- Keeps chips and coolant spray out of a ball nut, and grease in, while the screw turns at up to 2,000 rpm either way.
- Datum: screw axis; z = 0 on the recess floor; 0° through one holding screw.
- Recess: Ø36.6, 3.3 mm deep, round a Ø25.4 bore. A pocket breaks its wall with a corner of 2.5 mm radius, centred 16.4 mm out at −88.2°.
- Screw: Ø24.4, root Ø21.8, right hand, lead 25. Its groove suits 3.175 mm balls on a Ø25 circle and crosses z = 0 at −36.7°.
- Two shoulder screws stand 15.9 mm out at 0° and 180°: shoulder 3 × 1.5 mm, head 4.5 × 1.6 mm. Nothing may stand out of the recess.
- Up to 70 °C; no pressure to hold.
- Yearly need: 12,000.

To stop fine chips, the part must touch the screw on its land and in its groove. That calls for a soft material, so I injection-mould it in TPU; its life in coolant is to be tested.

The lip is 0.8 mm thick with a 24.2 mm hole, which presses 0.1 mm on the land all round. A tooth cut from the same helix as the groove fills it with the same grip. It seals only in phase with the thread, so the shoulder screws also fix the wiper's angle.

Under each head an open notch leaves 1.6 mm of plastic. The shoulder is 1.5 mm, so the head nips it by 0.1 mm and can't crush it. The heads also stay below the recess's edge.

The rim is 0.05 mm oversize all round at its back, less the draft toward the face, and a lug closes the pocket's corner. At 3.2 mm the ring would be thick for moulding, so a groove in the face and two hollows in the back bring its walls to about 1.5 mm.

The model, in build123d:

```python
"""Wiper."""

import math
from build123d import *

LENGTH = 64
BORE_D, RECESS_D, RECESS_DEPTH = 25.4, 36.6, 3.3
END_Z = LENGTH / 2
RECESS_Z = END_Z - RECESS_DEPTH
LEAD = 25
PITCH_R = 12.5
LAND_R = 12.2
BALL_D = 3.175
RETURN_D = 3.4
RETURN_R = 17
SPAN = math.degrees(math.acos(PITCH_R / RETURN_R))  # from where a ball leaves the helix to the return bore
OUTLET_Y = RETURN_R * math.sin(math.radians(SPAN))  # the return bore, from the pickup
POCKET_CORNER = 2.5
EAR_CORNER = (5.4, 14.8)
DRAFT = 0.5
WALL_X = PITCH_R + RETURN_D / 2 + 0.02  # the pocket's flat wall, which the return bore's drill just clears
WIPER_T, RIM_GRIP = 3.2, 0.05
GROOVE_R, GROOVE_W, GROOVE_DEPTH, GROOVE_CORNER = 15.5, 2.4, 0.5, 0.4
HOLLOW_DEPTH, HOLLOW_ARC = 1.3, 130
NOTCH_W, NOTCH_R, NOTCH_CORNER, NOTCH_FLOOR = 9, 13.55, 1.5, 1.6
LIP_T, LIP_GRIP, TOOTH_ARC = 0.8, 0.1, 80  # the soft lip presses on the screw's land and in its groove
SCREW_R = 15.9
SHOULDER_D = 3
LIP_Z = WIPER_T - LIP_T / 2
TOOTH_AT = (RECESS_Z + LIP_Z) / LEAD * 360 - 90  # in phase with the raceway
WIPER_HOLES = [Rot(Z=angle) * Pos(SCREW_R) for angle in (0, 180)]


def helix(start, degrees, z):
    """The ball centres' path from the angle start, where it is z high."""
    return Pos(Z=z) * Rot(Z=start) * Edge.make_helix(LEAD, LEAD * degrees / 360, PITCH_R)


def across(path):
    """The plane square to a path at its start, with X pointing away from the axis."""
    return Plane(path @ 0, x_dir=(path % 0).cross(Vector(0, 0, 1)), z_dir=path % 0)


def pocket_outline(play=0):
    """The corner round the return bore reaches a little into the wall of the wiper's recess."""
    with BuildSketch() as outline:
        Polygon((WALL_X - POCKET_CORNER, 0), (WALL_X - POCKET_CORNER, OUTLET_Y), EAR_CORNER, (EAR_CORNER[0], 0), align=None)
        offset(amount=POCKET_CORNER - play)
    return outline.sketch


def make_tooth():
    """The wiper's tooth is a piece of the screw's groove."""
    groove = helix(TOOTH_AT - TOOTH_ARC / 2, TOOTH_ARC, LIP_Z - LEAD * TOOTH_ARC / 720)
    with BuildPart() as tooth:
        with BuildSketch(across(groove)):
            Circle(BALL_D / 2 + LIP_GRIP)
        sweep(path=groove, is_frenet=True)
        with Locations((0, 0, LIP_Z)):
            Cylinder(PITCH_R, LIP_T, mode=Mode.INTERSECT)
    return tooth.part


tooth, pocket = make_tooth(), pocket_outline(-RIM_GRIP)
with BuildPart() as wiper:
    with BuildSketch():
        Circle(RECESS_D / 2 + RIM_GRIP)
        add(pocket, rotation=-90 - SPAN)  # a lug fills the pocket's corner
    extrude(amount=WIPER_T, taper=DRAFT)
    with BuildSketch():
        Circle(BORE_D / 2)
    extrude(amount=WIPER_T - LIP_T, taper=DRAFT, mode=Mode.SUBTRACT)
    Hole(LAND_R - LIP_GRIP)
    add(tooth)
    with BuildSketch(Plane.XZ), Locations((GROOVE_R, WIPER_T)):  # ring groove in the face
        RectangleRounded(GROOVE_W, 2 * GROOVE_DEPTH, GROOVE_CORNER)
    revolve(axis=Axis.Z, mode=Mode.SUBTRACT)
    for middle in (90, 270):  # hollows in the back keep the wall even
        with BuildSketch(Plane.XZ.rotated((0, 0, middle - HOLLOW_ARC / 2))), Locations((GROOVE_R, 0)):
            RectangleRounded(GROOVE_W, 2 * HOLLOW_DEPTH, 2 * GROOVE_CORNER)
        revolve(axis=Axis.Z, revolution_arc=HOLLOW_ARC, mode=Mode.SUBTRACT)
    with BuildSketch(Plane.XY.offset(NOTCH_FLOOR)):  # notches for the screw heads
        with PolarLocations(NOTCH_R, 2):
            RectangleRounded(NOTCH_W, NOTCH_W, NOTCH_CORNER, align=(Align.MIN, Align.CENTER))
    extrude(amount=WIPER_T, mode=Mode.SUBTRACT)
    with Locations(*WIPER_HOLES):
        Hole(SHOULDER_D / 2)

result = wiper.part
```
